Two of these hold a battery box down on the deck of a shaking toy robot, and keep it 1 mm above a motor shaft that turns flush with the deck's surface, in a fixed motor boss 10 mm across that fills its hole in the deck and is flush too; that makes 100,000 a year. With x and y measured from the shaft, y to the rear, the box has a flat underside of 33 x 68 mm centred at y = 6.5, weighs 61 g with its cells and is shaken sideways with about 0.9 N, while the deck has a 10 mm hole for leads at x = -5, y = 33.4 and openings for the side walls from x = ±17 outward. A child fits them by hand, without tools or wet glue.

The pads must stick to both faces and set a 1 mm gap, so I take double-sided foam tape of that thickness, cut on a steel-rule die.

Each is 26 x 12 mm. They lie across the box, 15 mm before and behind its middle, at y = -8.5 and 21.5. There the front one stays 1.5 mm clear of the turning shaft, and the rear one ends 0.9 mm before the lead hole. The front one laps 2.5 mm over the motor's boss, which is fixed and flush, so it sticks there as well. At 13 mm either side of the middle, both are well inside the wall openings.

One long pad would have covered the shaft. Two set well apart also stop the box from rocking.

Together they stick on 617 mm², so the shake is 0.9 / 617 = 0.0015 MPa, which is very little for foam tape. The corners have a 2 mm radius, since sharp corners of tape are the first to lift.

The model, in build123d:

```python
"""Pad. Double-sided foam tape under the battery box"""

from build123d import *

PAD_L = 26
PAD_W = 12
PAD_T = 1
PAD_R = 2

with BuildPart() as pad:
    with BuildSketch():
        RectangleRounded(PAD_L, PAD_W, PAD_R)
    extrude(amount=PAD_T)

result = pad.part
```
